- Foot of an operator's button post on a factory floor.
- A 60 x 60 mm steel tube stands on its middle and carries the button box at 1.2 m.
- People lean on the box: allow 200 N sideways at 1.3 m, from any side.
- The customer fixes it to concrete with M12 anchors.
- The operator stands right beside it, so it must stay within 400 x 400 mm and have no sharp corners.
- Indoors, with welding dust and the odd wet mop.
- 60 a year.

A push of 200 N at 1.3 m gives 260 N m at the floor. On a 360 mm square with holes at 300 centres, the plate pivots on one edge and the two far anchors, 330 mm away, share 790 N. That is light work for M12.

The plate bends most between the tube and the edge it tips on: 790 N x 150 mm on a section 360 wide and 10 thick gives 20 MPa. Ten millimetres of S235 is therefore ample.

Laser cutting makes the outline and the four 14 mm holes in one go, with 2 mm of play for anchors drilled slightly off. Corners have a 20 mm radius for the operator's shoes. Paint after welding keeps off the rust.

CAD program (OpenSCAD, mm):

```openscad
// Stand plate.

$fn = 96;

STAND_T = 10;
STAND_SIZE = 360;
STAND_R = 20;
HOLE_D = 14;
HOLE_PITCH = 300;

eps = 0.01;

function corners(w, h, x = 0, y = 0) =
    [for (p = [[-1, -1], [1, -1], [1, 1], [-1, 1]]) [x + p[0] * w / 2, y + p[1] * h / 2]];

module panel(w, h, r) {
    offset(r = r)
        square([w - 2 * r, h - 2 * r], center = true);
}

difference() {
    linear_extrude(height = STAND_T)
        panel(STAND_SIZE, STAND_SIZE, STAND_R);

    for (p = corners(HOLE_PITCH, HOLE_PITCH))
        translate([p[0], p[1], -eps])
            cylinder(d = HOLE_D, h = STAND_T + 2 * eps);
}
```
